We need a hinged lid for the filler of a drone's spray tank, opened by a gloved hand many times a day. It must not leak when the liquid sloshes. Datum: centre of the neck's rim, x to the rear, z up.

The collar under it measures 212 x 126 mm with 33 mm corner radii, top face at z 3. A sealing lip, 174 x 78 mm outside, rises to z 8. A strainer inside the lip reaches z 4.

At the rear a 4 mm pin runs across at x 114, z −3, in two collar lugs that fill y 16 to 20 on each side. In front the collar has a catch ledge, 18 mm wide, out to x −108.5, with its underside at z −12. A rubber gasket, 180 x 84 mm outside, 164 x 68 inside and 2.5 mm thick, belongs to the lid.

The lid opens 105°. Two pumps draw up to 24 L a minute from the tank, which has no vent of its own. Crop chemicals, sun. 4,000 a year.

Lid, hinge and latch can be one moulding in PP, which resists the chemicals and bends many times without breaking. Plain PP turns brittle in the sun, so the grade must be black and UV-stabilised.

The top is 3.5 mm thick, with its underside at z 10, and rises over the mouth as a hollow crown. The gasket hangs there round a low spigot, so its lower face is at 7.5, and the collar's lip at 8 is meant to squeeze it by 0.5 mm. The rim ends at 3.3, just above the collar, so the gasket and not the rim takes the closing force.

The crown is there because a flat top would be too limp to seal along its sides. The lid is held only at the pin and the latch, 222 mm apart. With a flat section of about 1,600 mm⁴ and PP at 1,400 MPa, 7 N spread along it would bow it by 5 x 7 x 222³ / (384 x 1,400 x 1,600) = 0.45 mm, nearly the whole squeeze. Solid rubber squeezed by a fifth presses with about 0.5 MPa, which on a lip 2.6 mm wide and 464 mm round makes 600 N. So the gasket's designer is asked for soft closed-cell EPDM sponge in the same size (about 0.03 MPa, so 36 N), and the crown stands 16 mm high, 2.5 mm thick on top and 2.8 mm at its sides, which rise just inside the gasket. Four ribs at each end brace it toward the latch and the lugs. The section is then about 33,000 mm⁴, and 50 N, which leaves some for sloshing, bow it by 0.15 mm, or about 0.2 mm with what the lower ends give. That leaves 0.3 mm of squeeze. Tall ribs along a flat top would stiffen it too, but they would hold spilt chemical and pour it out behind the tank when the lid opens.

The lid also vents the tank. Without a vent, the pumps would pull a vacuum once the lid seals: the spray would fade and the walls would be sucked in. A rubber check valve that opens inward, with a free bore of 6 mm, snaps into a 10 mm hole in the middle of the crown. Air for 24 L a minute runs through that bore at 14 m/s and costs about 0.5 x 1.2 x (14 / 0.6)² = 330 Pa, so one lid can feed both pumps.

Two lugs sit outside the collar's lugs, with 4.2 mm holes for the pin.

The latch is a tongue, 2.7 mm thick at its root, 2 at the barb and 1.6 at its end, that hangs down in front. Its barb hooks 1.2 mm under the ledge. Over its free length of 21.5 mm, releasing it strains the root by about 1.5 x 2.4 x 1.2 / 21.5² = 0.9%, which PP stands. The tongue runs on 8 mm below the ledge as a finger grip. A small window above the barb lets the mould form its hooking face without a side core.

The part in build123d (millimetres):

```python
"""Filler lid."""

from collections import namedtuple
from functools import cache
from math import radians, tan
from build123d import *

Bore = namedtuple("Bore", "at along d depth kind", defaults=["plain"])
PITCH = {3: 0.5, 4: 0.7, 5: 0.8, 6: 1, 8: 1.25, 10: 1.5}
CUT = Mode.SUBTRACT
COLLAR_SIZE = (212, 126)
COLLAR_R = 33
COLLAR_SKIRT = -12
LID_PIN = (114, -3)
LID_TOP = 13.5
LID_UNDER = 10
GASKET = (180, 84, 164, 68, 2.5)  # soft closed-cell EPDM sponge
CROWN_TOP = 29.5
CROWN_WALL = 2.5
VENT_HOLE = 10  # for a rubber check valve that opens inward


def slope(angle):
    return tan(radians(angle))


def oblong(x0, x1, y0, y1):
    return [(x0, y0), (x1, y0), (x1, y1), (x0, y1)]


def about(size):
    return oblong(-size[0] / 2, size[0] / 2, -size[1] / 2, size[1] / 2)


def inset(corners, by):
    """The outline with every side moved inward."""
    ring = list(zip(corners[-1:] + corners[:-1], corners, corners[1:] + corners[:1]))
    hand = 1 if sum(b[0] * c[1] - c[0] * b[1] for _, b, c in ring) > 0 else -1
    moved = []
    for a, b, c in ring:
        before, after = (Vector(b) - Vector(a)).normalized(), (Vector(c) - Vector(b)).normalized()
        step = Vector(0, 0, hand).cross(before + after) * (by / (1 + before.dot(after)))
        moved.append((b[0] + step.X, b[1] + step.Y))
    return moved


def contour(corners, z=0, radius=0):
    wire = Wire.make_polygon([(x, y, z) for x, y in corners])
    return Face(wire).fillet_2d(radius, wire.vertices()).outer_wire() if radius else wire


def prism(corners, z0, z1, draft=0, radius=0, on=Plane.XY, lean=(0, 0)):
    """The outline extruded from z0 to z1. It narrows by the draft on the way, and leans by so much in x and y for each mm."""
    if not draft and lean == (0, 0):
        return on * Solid.extrude(Face(contour(corners, z0, radius)), (0, 0, z1 - z0))
    less = abs(z1 - z0) * slope(draft)
    far = [(x + lean[0] * (z1 - z0), y + lean[1] * (z1 - z0)) for x, y in inset(corners, less)]
    return on * Solid.make_loft([contour(corners, z0, radius), contour(far, z1, radius and max(radius - less, 0.3))], ruled=True)


def drill(holes):
    cores = [hole._replace(d=hole.d - PITCH[hole.d], depth=hole.depth + 4 * PITCH[hole.d]) for hole in holes if hole.kind == "blind"]
    if holes:
        add([Solid.make_cylinder(hole.d / 2, hole.depth, Plane(hole.at, z_dir=hole.along)) for hole in [*holes, *cores]], mode=CUT)


LID_HOLES = (Bore((LID_PIN[0], 26, LID_PIN[1]), (0, -1, 0), 4.2, 52), Bore((0, 0, CROWN_TOP + 1), (0, 0, -1), VENT_HOLE, CROWN_WALL + 2))
LID_RIM, LATCH_X = 3.3, -110.5


def latch_window():
    """Lets the mould form the top of the latch's barb."""
    return Solid.make_loft([contour(oblong(LATCH_X, LATCH_X + 3.5, -7, 7), COLLAR_SKIRT), contour(oblong(LATCH_X - 0.4, LATCH_X + 3.9, -7.6, 7.6), 20)], ruled=True)


@cache
def make_filler_lid(holes=LID_HOLES):
    """With two hinge lugs behind, a springy latch in front, a spigot inside for the gasket, and a hollow crown that stiffens the top and holds the vent."""
    (x, z), size = LID_PIN, about(COLLAR_SIZE)
    with BuildPart() as lid:
        add(Solid.make_loft([contour(size, LID_RIM, COLLAR_R), contour(inset(size, 0.3), LID_TOP - 3, COLLAR_R - 0.3), contour(inset(size, 3), LID_TOP, COLLAR_R - 3)], ruled=True))
        for y in (22.4, -22.4):
            rows = [(LID_TOP - 1.5, x - 11, x - 2, 1.8), (LID_RIM, x - 11, x + 6, 2)], [(LID_RIM, x - 7, x + 6, 2), (z - 3, x - 6.5, x + 5.8, 1.9), (z - 6, x - 3, x + 3, 1.85)]
            add([Solid.make_loft([contour(oblong(x0, x1, y - half, y + half), level) for level, x0, x1, half in part], ruled=True) for part in rows])
        add(Solid.make_loft([contour(oblong(LATCH_X - 2.4, LATCH_X + 6.5, -15, 15), LID_UNDER - 0.5), contour(oblong(LATCH_X - 2.3, LATCH_X + 8, -14.9, 14.9), LID_TOP - 1.5)], ruled=True))
        add(Solid.make_loft([contour(oblong(LATCH_X - 2.4, LATCH_X + 0.3, -15, 15), LID_UNDER - 0.5), contour(oblong(LATCH_X - 2, LATCH_X, -14.5, 14.5), COLLAR_SKIRT), contour(oblong(LATCH_X - 1.8, LATCH_X - 0.2, -14.3, 14.3), COLLAR_SKIRT - 8)], ruled=True))
        add(Solid.make_loft([contour(oblong(LATCH_X - 1, LATCH_X + 3.2, -6.5, 6.5), COLLAR_SKIRT), contour(oblong(LATCH_X - 1, LATCH_X - 0.3, -6.3, 6.3), COLLAR_SKIRT - 6)], ruled=True))
        add(prism(inset(size, 2.5), LID_RIM, LID_UNDER, 2, COLLAR_R - 2.5), mode=CUT)
        add(latch_window(), mode=CUT)
        add(prism(about(GASKET[2:4]), LID_TOP - 0.5, CROWN_TOP, 5, 13))
        # Ribs brace the crown's ends toward the latch and the lugs; the hollow takes away what lies between
        add([Solid.make_loft([contour(oblong(-102, 102, y - 1, y + 1), LID_TOP - 0.5), contour(oblong(-80, 80, y - 0.8, y + 0.8), CROWN_TOP - 1.5)], ruled=True) for y in (22.4, 12, -12, -22.4)])
        add(prism(inset(about(GASKET[2:4]), CROWN_WALL), LID_UNDER - 0.5, CROWN_TOP - CROWN_WALL, 5, 13 - CROWN_WALL), mode=CUT)
        add(prism(about(GASKET[2:4]), LID_UNDER + 0.5, 5.5, 1, 13).cut(prism(inset(about(GASKET[2:4]), 1.8), LID_UNDER + 0.5, 5, -1, 11.2)))
        drill(holes)
    return lid.part


result = make_filler_lid()
```
